The sloping bonnet of a firefighting robot has a service opening over the hydraulic pump. Design its cover, which one person takes off with a hex key.

Measure across from the centre line, and up the slope from the outer ends of the bonnet's front edge; in the middle that edge is set back 157 mm. The opening's corners are at (±113, 226), (±211, 159), (±160, 511) and (±85, 642) mm. Round it are thirteen M5 nuts in the sheet: (0, 212), (±108.7, 212), (±229.2, 129.4), (±210.6, 258.3), (±192, 387.1), (±173.4, 516) and (±93.1, 656). The sheet is flat there. Spray nozzles stand 295 mm from the centre line and farther out.

It meets falling water, radiant heat and flying grit, but carries nothing. Sixty a year.

A cover that carries nothing should be light and flat. I cut it by laser from 2 mm 5052 aluminium sheet and paint it. Its 0.187 m² weigh 1.0 kg; steel of that thickness would weigh 2.9 kg.

The outline follows the opening 26 mm outside its edge, so the screws sit 12 mm in from the rim and 14 mm out from the opening. That gives a lap all round, which sheds water at the lower edge. At the upper edges it doesn't: water running down the bonnet meets the joint there, and would creep under a bare cover into the opening. So a strip of self-adhesive closed-cell silicone foam, 6 mm wide and 1 mm thick, is stuck under the painted rim all round, and butted at the corners. It lies 1 mm in from the edge, which leaves 2 mm to the screw holes; the screws squeeze it, and their heads cover the holes. Silicone bears the heat, the 1.9 m of strip weigh a few grams, and they come off with the cover. The model shows the sheet alone. The lower edge steps up in the middle as the opening does. Overall it is 485 mm wide and 555 mm long, which stays clear of the spray nozzles.

The thirteen holes are 5.5 mm, plain, for button-head screws, and are at most about 186 mm apart. The corners are rounded 8 mm, so they neither cut hands nor shed paint. There are no folds, as the sheet below is flat and backs the whole rim.

CAD program (CadQuery, mm):

```python
"""Bonnet panel. The foam strip stuck under its rim is left out."""

import math
import cadquery as cq

CLEAR = {3: 3.4, 4: 4.5, 5: 5.5, 6: 6.6, 8: 9, 10: 11, 12: 13.5, 16: 18}  # ISO 273 medium clearance holes, but for M16, which has 17.5 there
PANEL_T = 2
PANEL_EDGE = 12
BONNET = [(245, 104), (185, 520), (100, 668), (-100, 668), (-185, 520), (-245, 104), (-105, 200), (105, 200)]  # across, up the slope


def inset(points, by):
    """A polygon drawn in all round."""
    turn = math.copysign(1, sum(a[0] * b[1] - a[1] * b[0] for a, b in zip(points, points[1:] + points[:1])))
    out = []
    for before, here, after in zip(points[-1:] + points, points, points[1:] + points[:1]):
        n1, n2 = (cq.Vector(a[1] - b[1], b[0] - a[0]).normalized() * turn for a, b in ((before, here), (here, after)))
        corner = cq.Vector(*here) + (n1 + n2) * (by / (1 + n1.dot(n2)))
        out.append((corner.x, corner.y))
    return out


def along_edges(points, pitch):
    """Even steps along each side of a polygon, from corner to corner."""
    steps = [(a, b, max(round(math.dist(a, b) / pitch), 1)) for a, b in zip(points, points[1:] + points[:1])]
    return [(a[0] + (b[0] - a[0]) * k / n, a[1] + (b[1] - a[1]) * k / n) for a, b, n in steps for k in range(n)]


points = BONNET
pitch = 140
corner = 8

result = (
    cq.Workplane("XY")
    .polyline(points)
    .close()
    .extrude(PANEL_T)
    .edges("|Z")
    .fillet(corner)
    .faces(">Z")
    .workplane(origin=(0, 0, 0))
    .pushPoints(along_edges(inset(points, PANEL_EDGE), pitch))
    .hole(CLEAR[5])
)
```
